A precision spindle runs in two angular-contact bearings, 50 x 72 x 12 mm, 25° contact angle, mounted back to back in a 72 mm bore. Side by side, their contact lines meet the axis only 40 mm apart, and the spindle needs at least 48. This part keeps the outer rings apart.
- A matching part, 56 mm outside, separates the inner rings and turns with the shaft. It will be made to the same length.
- The bearings' preload of 420 N is set for rings that lie flush, and must not change.
- The outer rings may be touched only outside a diameter of 66.
- A clamp ring presses the stack with up to 8 kN.
- It slides in by hand.
- 40 a year.

Each millimetre of spacer moves the contact lines a millimetre apart. At least 8 is needed, and 10 gives 50 mm.

The ring is turned from C45 tube, which expands like the bearings. Both end faces are ground, together with those of the inner spacer. The common length matters far more than the length itself: a difference of a few micrometres would alter the preload.

The bore is 66, the limit for touching the outer ring, and clears the turning inner spacer by 5 mm all round. The outside is 71.9, so it slides into the 72 bore while the bearings do the centring.

Edges have 0.3 mm chamfers, which keep burrs off the ground faces. About 510 mm² of face remains, so 8 kN gives 16 MPa. No hardening is needed.

The model, in CadQuery:

```python
"""Outer spacer."""

import cadquery as cq

EASY = 0.1  # play of the ring in the 72 bore, taken off its outside diameter

BEARING_D = 72
SPREAD = 10  # spacers between the spin bearings: the rows' lines of contact meet the axis 50 apart
OUTER_SHOULDER_D = 66

result = (
    cq.Workplane("XY")
    .circle((BEARING_D - EASY) / 2)
    .circle(OUTER_SHOULDER_D / 2)
    .extrude(SPREAD)
    .edges("%CIRCLE")
    .chamfer(0.3)
)
```
